Each roll joint of a pipe crawler hangs a module on a bushed sleeve and turns it with a gearmotor, and the piece that joins them, 20 a year, bears 0.7 Nm of bending, 0.49 Nm of torque at stall and 19 N of pull. With z = 0 at the face of the module's nylon neck and z toward the motor, the neck has a 5 mm bore 8.8 mm deep, with another motor behind it, and a 2.1 mm cross hole at z = -6; a loose steel stop ring of 5.1 mm bore lies from 0.1 to 4.1 and, with 0.2 mm of end play in all, takes any push toward the motor; a dry 5 mm bush lies from 4.2 to 11.2, then a lip of 5.2 mm bore to 12.0, then a 6.4 mm recess to the gearbox's face at 13.3. The gearbox has a boss 3.9 mm across and 0.6 mm high, and its 3 mm shaft, with a flat 1 mm from the axis, ends at z = 4.0 and must not be bent.

The bush should carry the bending and the motor only the torque. So this is a steel spindle of 4.97 mm, turned from free-cutting bar, with an 8.5 mm spigot in the neck.

A head 6.1 mm across and 0.8 mm thick lies behind the lip and takes the pull: 19 N on 8 mm2 is 2.4 MPa.

The shaft's root passes through a clear 3.3 mm bore with a countersunk mouth that clears the boss. Only the shaft's last 3.5 mm enter a broached D socket, which has 0.1 mm of play, so a small tilt of the spindle doesn't load the shaft. A 2.5 mm pilot, set off centre amid the D, runs 1 mm deeper than the socket and leaves room for the broach's chips.

Bending in the hollow part is about 700 / 10 = 70 MPa, well within this steel's strength. An M2 thread across the spigot at z = -6 takes a long set screw that reaches into both walls of the neck and passes the torque.

CAD program (FreeCAD, mm):

```python
"""Coupler. The face of the chassis' neck lies on z = 0; the shaft's flat faces +x."""

import math

import FreeCAD as App
import Part
from FreeCAD import Vector

HINGE_TO_MODULE = 92  # hinge pin to the middle of its module
ROLL_GEARBOX_L = 9  # 298:1
CAN_L = 15
TAB_L = 1.5
SHAFT_D = 3
SHAFT_FLAT = 1
GRUB_D = 2
NECK_X = 48
HEAD_SEAT_L = 1.3
COUPLER_D, COUPLER_EDGE, COUPLER_HEAD_D, COUPLER_HEAD_T, SPIGOT_L = 4.97, 0.5, 6.1, 0.8, 8.5
COUPLER_MOUTH_D, COUPLER_BORE_D, COUPLER_BORE_L = 4.6, 3.3, 5.3  # clear of the gearbox's boss and of the shaft's root
D_SOCKET_L, D_SOCKET_PLAY, D_SOCKET_CONE = 4, 0.1, 1  # only the shaft's tip is engaged, with play, so that it passes torque alone
COUPLER_PILOT_D, COUPLER_PILOT_L, COUPLER_PILOT_X = 2.5, 10.3, (SHAFT_FLAT - SHAFT_D / 2) / 2  # amid the D, with room for the broach's chips
GRUB_L, CROSS_SCREW_AT = 10, 6  # behind the neck's face
TAIL_X = 4.7
TAB_RECESS = 0.5  # how deep the motor's solder tabs end inside its holder
CAN_END_X = TAIL_X + TAB_RECESS + TAB_L
ROLL_FACE_X = CAN_END_X + CAN_L + ROLL_GEARBOX_L
COUPLER_L = HINGE_TO_MODULE - NECK_X - ROLL_FACE_X - HEAD_SEAT_L + COUPLER_HEAD_T  # from the neck's face to the top of its head
CROSS_SCREW = Vector(GRUB_L / 2, 0, -CROSS_SCREW_AT)  # in a neck: the top of the coupler's set screw


def shaft_section(play=0.0):
    """The N20's D shaft, with its flat toward +x."""
    r = (SHAFT_D + play) / 2
    x = SHAFT_FLAT + play / 2
    y = math.sqrt(r**2 - x**2)
    arc = Part.Arc(Vector(x, y, 0), Vector(-r, 0, 0), Vector(x, -y, 0))
    flat = Part.LineSegment(Vector(x, -y, 0), Vector(x, y, 0))
    return Part.Face(Part.Wire([arc.toShape(), flat.toShape()]))


coupler = Part.makeCylinder(COUPLER_D / 2, COUPLER_L + SPIGOT_L, Vector(0, 0, -SPIGOT_L))
head = Part.makeCylinder(COUPLER_HEAD_D / 2, COUPLER_HEAD_T, Vector(0, 0, COUPLER_L - COUPLER_HEAD_T))
coupler = coupler.fuse(head).removeSplitter()
end_edges = [e for e in coupler.Edges if abs(e.CenterOfMass.z + SPIGOT_L) < 1e-3]
coupler = coupler.makeChamfer(COUPLER_EDGE, end_edges)

socket_z = COUPLER_L - COUPLER_BORE_L
mouth_l = (COUPLER_MOUTH_D - COUPLER_BORE_D) / 2
bore = Part.makeCylinder(COUPLER_BORE_D / 2, COUPLER_BORE_L, Vector(0, 0, socket_z))
mouth = Part.makeCone(COUPLER_BORE_D / 2, COUPLER_MOUTH_D / 2, mouth_l, Vector(0, 0, COUPLER_L - mouth_l))
pilot = Part.makeCylinder(
    COUPLER_PILOT_D / 2, COUPLER_PILOT_L, Vector(COUPLER_PILOT_X, 0, COUPLER_L - COUPLER_PILOT_L)
)
socket = shaft_section(D_SOCKET_PLAY).extrude(Vector(0, 0, D_SOCKET_L))
socket.translate(Vector(0, 0, socket_z - D_SOCKET_L))
# lead-in of the socket
lead_in = Part.makeCone(0, COUPLER_BORE_D / 2, D_SOCKET_CONE, Vector(0, 0, socket_z - D_SOCKET_CONE))
cross_hole = Part.makeCylinder(GRUB_D / 2, GRUB_L, CROSS_SCREW, Vector(-1, 0, 0))  # M2

for tool in (bore, mouth, pilot, socket, lead_in, cross_hole):
    coupler = coupler.cut(tool)

result = coupler.removeSplitter()
Part.show(result)
```
